Inside the end of a folding lock handle, a sliding piece must snap behind a fixed catch when the handle is pushed shut and hold it against 152 N. Take lengths from the cylinder's axis toward the catch and heights from the catch's rear face: the catch's edge is at 14.2 mm; the slideway is 13.3 mm wide, from -1.05 to 5.35 mm high, and closed at -9.5 mm; a stop plate at 11 mm reaches up to -0.05 mm. A 3.5 mm stud on a 3.2 mm radius, up to 3.5 mm high, swings from 40 degrees on the catch's side of square to 40 degrees beyond and must free the catch, yet stand still when the handle is slammed; a spring of 4 mm outside and 3.2 mm inside diameter pushes from the closed end, centred 1.3 mm high. Volume: 50,000 a year, outdoors.

The stud's swing gives 2 x 3.2 x sin 40 = 4.1 mm of draw. I spend 2.6 mm on overlap with the catch and keep the rest as clearance while the handle swings out. Under 152 N the overlap, 13 mm wide, sees only about 5 MPa, so die-cast zinc serves, nickel plated so that it slides.

The tip has a 0.6 mm land and then a 45 degree ramp, which rides over the catch on closing. The die parts at the ramp's foot.

The stud works in a window 8.2 mm long. It pulls on the inner edge only, so a slammed bolt can retreat the full 4.5 mm to the end of its way without touching the stud's other side.

Below the latching face a 0.9 mm shoulder meets the stop plate. At the tail a slot takes the spring, on a 2.4 x 1.8 mm tongue that fits its bore.

CAD program (OpenSCAD, mm):

```openscad
/*
Bolt. The stud draws it back by the window's inner edge; the window is long enough for the handle to be slammed.

The cylinder's axis is at x = 0, y = -103; the catch lies toward -y, with its rear face at z = 12. The stud swings on the +x side.
*/

$fn = 96;
eps = 0.01;

DRAFT = 1;
LEDGE_Z = 12;
LOCK_Y = -103;
NOSE_Y = -114;
WAY_END_Y = -93.5;
STUD_D = 3.5;
STUD_E = 3.2;
PLUG_REST = -40;
BOLT_W = 13;
BOLT_Z = [11.2, 17.2];
BOLT_TIP_Y = -119.8;
BOLT_TAIL_Y = -98;
BOLT_LAND = 0.6;
LATCH_Z = LEDGE_Z + 0.1;
BOLT_SEAT_Y = -102.2;
BOLT_SPRING_Z = 13.3;
BOLT_SPRING_D = 4;
// the tongue that carries the spring
PILOT_W = 2.4;
PILOT_H = 1.8;
PILOT_Y = -98.6;
BOLT_TRAVEL = WAY_END_Y - BOLT_TAIL_Y;

ramp_z = LATCH_Z + BOLT_LAND;
edge_y = LOCK_Y + STUD_E * sin(PLUG_REST) + STUD_D / 2 + 0.05;
window_w = STUD_D + 1.5;
window_x = STUD_E + STUD_D / 2 + 0.2 - window_w / 2;
window_end_y = edge_y - (STUD_D + BOLT_TRAVEL + 0.2);

// Rounded block, drafted from z0 toward z1; over lengthens it at both ends.
module block(y0, y1, width, r, z0, z1, draft = DRAFT, x = 0, over = 0) {
    h = abs(z1 - z0);
    translate([x, (y0 + y1) / 2, z0])
        mirror([0, 0, z1 < z0 ? 1 : 0])
            hull()
                for (i = [-1, 1], j = [-1, 1])
                    translate([i * (width / 2 - r), j * ((y0 - y1) / 2 - r), -over])
                        cylinder(
                            h = h + 2 * over,
                            r1 = r + over * tan(draft),
                            r2 = r - (h + over) * tan(draft)
                        );
}

module body() {
    hull()
        for (z = BOLT_Z)
            block(BOLT_TAIL_Y, BOLT_TIP_Y, BOLT_W, 0.5, ramp_z, z);
}

module spring_slot() {
    for (z = BOLT_Z)
        block(2 * BOLT_TAIL_Y - BOLT_SEAT_Y, BOLT_SEAT_Y, BOLT_SPRING_D + 0.4, 0.3,
              ramp_z, z, draft = -DRAFT, over = eps);
}

module window() {
    for (z = BOLT_Z)
        block(edge_y, window_end_y, window_w, 0.5,
              ramp_z, z, draft = -DRAFT, x = window_x, over = eps);
}

module pilot() {
    hull()
        for (way = [-1, 1])
            block(PILOT_Y, BOLT_SEAT_Y - 1, PILOT_W, 0.8,
                  ramp_z, BOLT_SPRING_Z + way * PILOT_H / 2);
}

// the ramp above the tip and the step below the nose
module nose() {
    rotate([90, 0, 90])
        linear_extrude(height = 2 * BOLT_W, center = true) {
            polygon([
                [BOLT_TIP_Y - eps, ramp_z - eps],
                [BOLT_TIP_Y + 6, ramp_z + 6],
                [BOLT_TIP_Y - eps, ramp_z + 6]
            ]);
            translate([NOSE_Y - 5, LATCH_Z - 1])
                square([10, 2], center = true);
        }
}

difference() {
    union() {
        difference() {
            body();
            spring_slot();
            window();
        }
        pilot();
    }
    nose();
}
```
